Background: a 2.5 mm steel wall has a service opening, shut from outside by a screwed panel. The thin wall needs stiffening there, and the screws need threads that last through years of rental service.

From the middle of the opening, x along the wall and y up:
- Opening: 699 x 184, corners of 20.
- Panel: 755 x 240, corners of 40, 2 thick.
- Eight M6 screws: (0, ±106), (±251.7, ±106), (±363.5, 0).
- Behind the wall, a tube crosses at y = 127, and a seam strip stands at x = 392.
- Hands and hoses pass through the opening, so it must stay clear.
- Quantity: 200 a year.

The wall is too thin to thread, and eight loose nuts behind it would be lost at the first service. One ring, welded to the wall's inner face, solves both needs. It follows the panel's outline, 755 x 240, and leaves the whole opening free, so it is a band 28 wide with each screw in its middle, 14 from either edge. That also keeps it 7 below the tube and 15 short of the seam strip.

I cut it by laser from 8 mm S355 and tap the eight holes M6. An M6 x 12 screw passes 2 of panel and 2.5 of wall, and finds 7.5 mm of thread without standing out behind. At 8 mm the band is also far stiffer than the sheet that it backs.

Left sharp from the laser, the edges round the opening would cut the hands and chafe the hoses that pass through. Both are broken by 0.4 mm, all the way round, before the ring is welded in. The wall's own edges there would cut as well, so I ask its designer to break them by the same 0.4 mm.

The model, in build123d:

```python
"""Vent panel frame."""

import math
from build123d import *

PANEL_H = 240
PANEL_R = 40
PANEL_LAP = 28
PANEL_FRAME_T = 8
EDGE_BREAK = 0.4  # ground off the edges that hands and hoses meet
VENT_PANEL = (55, 810)
UPRIGHT = (Align.CENTER, Align.CENTER, Align.MIN)
CUT = Mode.SUBTRACT


def boss(d, z0, z1, at=((0, 0),), plane=Plane.XY, mode=Mode.ADD):
    with Locations(*[plane.location * Pos(x, y, min(z0, z1)) for x, y in at]):
        Cylinder(d / 2, abs(z1 - z0), align=UPRIGHT, mode=mode)


def bore(d, z0, z1, at=((0, 0),), plane=Plane.XY):
    boss(d, z0, z1, at, plane, CUT)


def outline(points, plane=Plane.XY):
    """A closed sketch through (x, y) or (x, y, corner radius)."""
    edges, ends = [], []
    for before, here, after in zip(points[-1:] + points[:-1], points, points[1:] + points[:1]):
        p, r = Vector(*here[:2]), here[2] if len(here) > 2 else 0
        a, b = (Vector(*before[:2]) - p).normalized(), (Vector(*after[:2]) - p).normalized()
        half = math.radians(a.get_angle(b)) / 2
        back = r / math.tan(half) if r else 0
        ends.append((p + a * back, p + b * back))
        if r:
            edges.append(Edge.make_three_point_arc(ends[-1][0], p + (a + b).normalized() * (r / math.sin(half) - r), ends[-1][1]))
    edges += [Edge.make_line(p[1], q[0]) for p, q in zip(ends, ends[1:] + ends[:1]) if (p[1] - q[0]).length > 1e-6]
    face = Face(Wire.combine(edges)[0])
    return plane * (face if face.normal_at().Z > 0 else -face)


def oblong(x0, x1, y0, y1, r=0, plane=Plane.XY):
    return outline([(x0, y0, r), (x1, y0, r), (x1, y1, r), (x0, y1, r)], plane)


def panel_screws(width, x=0, y=0):
    inset = PANEL_LAP / 2
    rows = [(a, b * (PANEL_H / 2 - inset)) for a in (-width / 3, 0, width / 3) for b in (-1, 1)]
    return [(x + a, y + b) for a, b in rows + [(inset - width / 2, 0), (width / 2 - inset, 0)]]


width = VENT_PANEL[1] - VENT_PANEL[0]

half, high = width / 2, PANEL_H / 2
with BuildPart() as frame:
    extrude(oblong(-half, half, -high, high, PANEL_R), PANEL_FRAME_T)
    extrude(oblong(PANEL_LAP - half, half - PANEL_LAP, PANEL_LAP - high, high - PANEL_LAP, 20), PANEL_FRAME_T, mode=CUT)
    chamfer([edge for face in frame.faces().filter_by(Axis.Z) for wire in face.inner_wires() for edge in wire.edges()], EDGE_BREAK)  # the opening's, while it is the only hole
    bore(6, 0, PANEL_FRAME_T, panel_screws(width))

result = frame.part
```
